Each of the robot's eight track rollers turns on two 608 bearings, on an M8 screw between two nylon frames. We need the piece that sits between bearing and frame at each end, 160 a year.

Count outwards from the bearing's outer face. Only the inner ring may be touched; it has an 8 mm bore and is 12.5 mm across. The frame's pad, 22 mm across, begins at 3 mm. Its hole is reamed to 11 mm, with the mouth broken by 0.5 mm, and ends at 8 mm in the floor of a pocket, where the screw's head or nut bears.

The screw is tightened to 8 N m and has to stay tight, though nylon creeps. The track's tension loads the first and last rollers most, with about 50 N to each end. The piece must stay in the frame when the roller is taken out. Expect dust.

The screw's preload must not rest on nylon, so the sleeve is metal and runs the full 8 mm from the inner ring to the screw's head.

8 N m on an M8 screw gives about 5 kN. The smallest face is the outer end, 10.5 mm across inside its chamfer. The fillet under the screw's head can reach 9.2 mm across, so on an 8.2 mm bore with a sharp edge the head would ride on its fillet and not seat flat. The bore's outer end therefore has a countersink of 0.5 mm at 45°, to 9.2 mm across. That leaves 19 mm² and makes about 260 MPa, half of the 500 MPa at which 7075-T6 yields.

There are three steps. A nose 12 mm across and 1 mm long touches the inner ring alone. A flange 16 mm across and 2 mm thick lies on the frame's pad and stays 1 mm off the outer ring. A shank of 11.06 mm, 5 mm long, is pressed into the 11 mm hole, so the sleeve stays put when the roller comes out.

All of it is round, so it is turned from bar: shank and flange first, then the nose with the shank held in a collet. Both ends have 0.3 mm chamfers, which also start the press fit.

The part in CadQuery (millimetres):

```python
"""Axle sleeve."""

import cadquery as cq

SLEEVE_CHAMFER = 0.3
HEAD_SINK = 0.5  # countersink at the bore's outer end, for the fillet under the screw's head
ROLLER_HALF = 14.5
FRAME_OUT = 31.5
AXLE_SINK, AXLE_PAD = 9, 17.5  # depth of the pockets for head and nut; from the roller's middle to the pad under the flange
SLEEVE_HOLE, SLEEVE_FIT = 11, 0.06  # reamed, and the axle sleeve pressed in

result = (
    cq.Workplane("XY")
    .circle(12 / 2)
    .extrude(1)
    .faces(">Z")
    .workplane()
    .circle(16 / 2)
    .extrude(AXLE_PAD - ROLLER_HALF - 1)
    .faces(">Z")
    .workplane()
    .circle((SLEEVE_HOLE + SLEEVE_FIT) / 2)
    .extrude(FRAME_OUT - AXLE_SINK - AXLE_PAD)
    .faces("<Z or >Z")
    .edges()
    .chamfer(SLEEVE_CHAMFER)
    .faces(">Z")
    .workplane()
    .hole(8.2)
    .faces(">Z")
    .edges(cq.selectors.RadiusNthSelector(0))
    .chamfer(HEAD_SINK)
)
```
